The engine doors of our generator enclosure need sound absorption on the inside. There are two per set, left and right hand, so 600 pieces a year.

The door is a tray of 2 mm steel, 737 × 1,138 mm, 32 mm deep. Datum is its middle; hinges at the left, latch at the right.
- Latch body, rivets and mechanism: from x = 244 out to the right edge, 57 mm up and down from the middle.
- Hinge rivets: up to 66 mm in from the left edge, 15 mm up and down from heights ±459.
- Earthing stud at (−301, 35), on a pillar 27 mm high from the skin. Its cable leaves downward, over the face of the lining.
- Air baffle, welded on: 434 mm wide round x = −55, from height −366 to −109.
- Stiffening rib: 535 × 50 mm round (0, 100).

The part mustn't stand out of the tray, whose edge closes on a seal. Engine-room air, vibration, doors slammed daily.

What matters is covering the free steel without fouling the hardware or the seal. Self-adhesive acoustic foam of 25 mm, on a 2 mm skin, ends 27 mm deep and stays 5 mm inside the tray's edge. Plain foam soaks up oil mist and burns, so this is flame-retardant polyurethane foam, class HF-1 to UL 94, with an oil-proof polyurethane film on the face toward the engine. The film is under 0.1 mm thick: sound still gets through it into the foam, and the depth stays as it is. The cut edges have no film and can take up some oil, so they are looked at when the engine is serviced, and a soaked lining is replaced.

The blank is 725 × 1,126 mm, 6 mm short of the door all round, so it drops in past the folds. Everything else is cut-outs. Latch, hinges and stud get notches that run out to the edge. The stud's notch, 36 mm high, makes room for its pillar and nut. The cable doesn't run in it: the pillar holds the lug 27 mm off the skin, 2 mm clear of the foam's face. The baffle's window is 442 × 270 mm, 4 mm wider on each side than the baffle and 9 mm higher at the top, and the rib's is 539 × 54. The foam can then be laid after both are welded and the door is painted.

The outline has no thickness features, so turned over it fits the door of the other hand. Only the faces have to be ordered to suit: for the other hand, adhesive and film change sides. One flat cutting file covers all 600.

The model, in OpenSCAD:

```openscad
// Engine door lining.

$fn = 96;

SEAMS = [0, 343, 978, 1562, 1720, 2463];
SHORT_BAY = SEAMS[2] - SEAMS[1];
LONG_BAY = SEAMS[5] - SEAMS[4];
LINING = 25;
LINING_GAP = 6;
DOOR_GAP = 3;
LONG_OPENING = [523, 1667];
MESH_PITCH = 30;
DOOR_GRILLE = [14, 6];
DOOR_GRILLE_Z = 824;
DOOR_GRILLE_SHIFT = 55;
DOOR_BAFFLE = [434, 230, 25];
HINGE_IN = 110;
LATCH_IN = 77;
STIFFENER = [50, 26];
STIFFENER_UP = 100;
DOOR_STUD_IN = 70;
DOOR_STUD_Z = 1130;

bay = LONG_BAY;
opening = LONG_OPENING;
opening_height = opening[1] - opening[0];
opening_middle = (opening[0] + opening[1]) / 2;

wide = bay - 2 * DOOR_GAP;
high = opening_height - 2 * DOOR_GAP;
hinge_height = high / 2 - HINGE_IN;
door_stud_height = DOOR_STUD_Z - opening_middle;
u = -DOOR_GRILLE_SHIFT;
v = DOOR_GRILLE_Z - opening_middle;

// The height at which the baffle behind a grille starts.
function grille_foot(size, z) = z - size[1] * MESH_PITCH / 2 - 5;

function baffle_height(size) = size[1] / cos(size[2]);

module rectangle(wide, high, at = [0, 0]) {
    translate(at) square([wide, high], center = true);
}

module baffle_window(size, u, foot) {
    high = baffle_height(size) + 16;
    rectangle(size[0] + 8, high, [u, foot - 4 + high / 2]);
}

module windows() {
    // latch
    rectangle(160, 130, [bay / 2 - LATCH_IN, 0]);
    // hinges
    for (z = [-hinge_height, hinge_height])
        rectangle(150, 44, [-wide / 2, z]);
    // door stud
    rectangle(2 * DOOR_STUD_IN, 36, [-wide / 2 + 30, door_stud_height]);
    baffle_window(DOOR_BAFFLE, u, grille_foot(DOOR_GRILLE, v));
    // stiffener
    rectangle(SHORT_BAY - 96, STIFFENER[0] + 4, [0, STIFFENER_UP]);
}

// Sound-absorbing foam, flame-retardant, with an oil-proof film on the face toward the engine
module lining() {
    rotate([90, 0, 0])
        linear_extrude(height = LINING, center = true)
            difference() {
                rectangle(wide - 2 * LINING_GAP, high - 2 * LINING_GAP);
                windows();
            }
}

lining();
```
